Tip of a 2 kW laser welding gun, dragged along the joint. It leads argon and filler wire to the weld and, by touching the work, closes an electrical safety loop. Datum: the end face of the tube that carries it.

- Tube: M10 × 1 inside, 7.5 deep; end face 14 across.
- The beam comes to its focus 36 mm ahead of the datum, where the tip should be.
- The swept beam needs a half-width of 3.2 mm at 7 mm behind the datum, shrinking to 2.5 at the tip. Keep 0.5 clear of it.
- Wire up to 1.6 mm comes from below at 42° to the beam and meets its axis 2.5 mm beyond the tip.
- Side load at the tip: 30 N. Spatter and heat.
- 400 a year plus spares, as it wears out.

Copper suits all three jobs: it spreads the heat, sheds spatter and makes good contact. The nozzle is turned from bar and screws into the tube by its own thread, so a worn one is quickly changed.

The bore is 7.4 mm, then 6.8 for the last 12 mm, which keeps 0.5 mm or more to the beam. Outside, a 12 mm body tapers over 14 mm to 8.2 at the tip, so that the welder sees the joint. A groove 2 mm wide is milled through the lip along the wire's line; it steers the wire to the beam and leaves 1.6 mm wire 0.2 a side.

The weak spot is the thread's relief, with 0.6 mm of wall. There 30 N × 37.5 mm over 28 mm³ makes 40 MPa. Drawn copper stands that, but overheating softens it.

The part in OpenSCAD (millimetres):

```openscad
// Nozzle. z runs along the beam to the tip; the datum, the tube's end face, lies at z = 162, and below is -x.
// The wire lies in the slanted groove of its lip, which leads it to the pool: the wire's guide is swung in until it does.

$fn = 96;

POINT = tan(20);  // of a drill, for each mm of its radius
TUBE_END = 162;
TIP_X = 198;
NOZZLE_BORES = [7.4, 6.8];
NOZZLE_STEP = TIP_X - 12;
NOZZLE_TIP = 8.2;
WIRE_GROOVE = 2;
WIRE_AIM = TIP_X + 2.5;  // wire and beam meet on the work, when the nozzle rests on it with the beam at 58 degrees to it
GUIDE_ANGLE = 42;
GUIDE_TUBE = [20, 69];

wide = NOZZLE_BORES[0] / 2;
narrow = NOZZLE_BORES[1] / 2;

// The groove in which a thread of pitch 1 runs out.
function relief(r, start, shoulder) = [[r, start], [r - 0.7, start], [r - 0.7, shoulder]];

// The guide's axis, seen from the nozzle: z back along the wire.
module wire_line() {
    translate([0, 0, WIRE_AIM])
        rotate([0, 180 + GUIDE_ANGLE, 0])
            children();
}

module nozzle() {
    difference() {
        rotate_extrude()
            polygon([
                [wide, TUBE_END - 7],
                [4.4, TUBE_END - 7],
                [5, TUBE_END - 6.4],
                each relief(5, TUBE_END - 1.5, TUBE_END),
                [6, TUBE_END],
                [6, TIP_X - 14],
                [NOZZLE_TIP / 2, TIP_X],
                [narrow, TIP_X],
                [narrow, NOZZLE_STEP + (wide - narrow) * POINT],
                [wide, NOZZLE_STEP]
            ]);

        wire_line()
            linear_extrude(GUIDE_TUBE[0])
                hull()
                    for (x = [0, 2 * WIRE_GROOVE])
                        translate([x, 0])
                            circle(d = WIRE_GROOVE);
    }
}

nozzle();
```
